Each arm of a toy robot hangs on a hub that turns in the body and slips when a child forces the arm. Two per toy, 200,000 a year.

Positions run along the shoulder axis from the body's outer face, positive outward.
- Arm: two half shells close round you, with a round passage 12.1 mm across up to 3.5, and a pocket 18.1 mm square from 2.55 to 4.95.
- Body: a plain ABS collar, bore 12.3, from -4 to 0.3.
- Crank: acetal, turns freely on you, bore 9.2, from -4.2 to -7.2.
- Toothed dog: from -8.1 to -11.1, must slide 0.9 toward the end but never turn on you. Its hole is 9.2 round, cut to 7.2 across two flats.
- Spring: inside 9.5 mm, pushes the dog and ends at -18.6 on a DIN 6799 size 6 clip, 0.7 thick.

The clutch slips at about 0.36 N m. The spring gives about 27 N as the clutch slips. A child may pull the arm with 70 N.

Acetal, because the hub turns dry in an ABS collar. The crank is acetal too, a poor pair for steady dry running, but the two rub only while the clutch slips.

A square flange, 18 mm wide, drops into the arm's pocket as the halves close, so torque passes without a screw. The journal behind it is 12 mm. It steps down to a 9 mm spindle, and the step faces the crank.

From -7.4 to the end the spindle has two flats, 7 mm apart, on which the dog slides but cannot turn. Torsion there is at most 360 / 64 = 5.6 MPa, taking only a 7 mm round.

The clip's groove is 6 mm across, deeper than the flats, so the clip has a shoulder all round. Beyond it stand 2 mm of acetal: 70 N shears 38 mm², about 2 MPa.

A 3.2 mm bore runs through and opens to 7 mm in the journal. It keeps most walls between 1.7 and 2.9 mm, so the running diameters sink less. The mould parts along the axis, and a slide forms the bore. The clip's groove is 0.75 mm wide at its floor and 0.85 at its mouth, so the mould leaves it freely as it opens; with the two widths swapped, it would catch by 0.05 a side. The 0.7 clip has 0.05 to spare at the floor.

The model, in CadQuery:

```python
"""Clutch hub."""

import cadquery as cq

DRAFT = 1.8  # degrees, on the flange
PLAY = 0.2  # between mouldings that run on each other

JOURNAL_D, SPINDLE_D, SPINDLE_FLATS, HUB_BORE = 12, 9, 7, 3.2
HUB_FLANGE, HUB_FLANGE_Z = 9, (2.6, 4.9)
COLLAR_Z = -4
DISC_Z = (-4.7, -7.2)
CLIP_Z = -18.6
HUB_END = -21.3
CLIP_GROOVE = 6
CLIP_T = 0.7


def make_clutch_hub():
    j, s, g = JOURNAL_D / 2, SPINDLE_D / 2, CLIP_GROOVE / 2
    groove = [(s, CLIP_Z + 0.1), (g, CLIP_Z + 0.05), (g, CLIP_Z - CLIP_T), (s, CLIP_Z - CLIP_T - 0.05)]  # widest at its mouth, so that the mould leaves it
    hub = (
        cq.Workplane("XZ")
        .polyline([(0, 3), (0, HUB_END), (s - 0.5, HUB_END + 0.1), (s, HUB_END + 0.6), *groove[::-1], (s, COLLAR_Z - PLAY), (j, COLLAR_Z - PLAY + 0.05), (j, 3)])
        .close()
        .revolve(360, (0, 0, 0), (0, 1, 0))
    )
    flats = (
        cq.Workplane("XY", origin=(0, 0, HUB_END))
        .pushPoints([(0, way * (SPINDLE_FLATS / 2 + j) / 2) for way in (-1, 1)])
        .rect(SPINDLE_D, j - SPINDLE_FLATS / 2)
        .extrude(DISC_Z[1] - 0.2 - HUB_END)
    )
    flange = (
        cq.Workplane("XZ", origin=(0, 0, sum(HUB_FLANGE_Z) / 2))
        .rect(2 * HUB_FLANGE, HUB_FLANGE_Z[1] - HUB_FLANGE_Z[0])
        .extrude(HUB_FLANGE, both=True, taper=DRAFT)
    )
    return hub.cut(flats).union(flange).cut(hub_core())


def hub_core():
    r = HUB_BORE / 2
    return (
        cq.Workplane("XZ")
        .polyline([(0, HUB_END), (r, HUB_END), (r + 0.25, -3), (r + 1.9, -2), (r + 2.1, HUB_FLANGE_Z[1]), (0, HUB_FLANGE_Z[1])])
        .close()
        .revolve(360, (0, 0, 0), (0, 1, 0))
    )


result = make_clutch_hub()
```
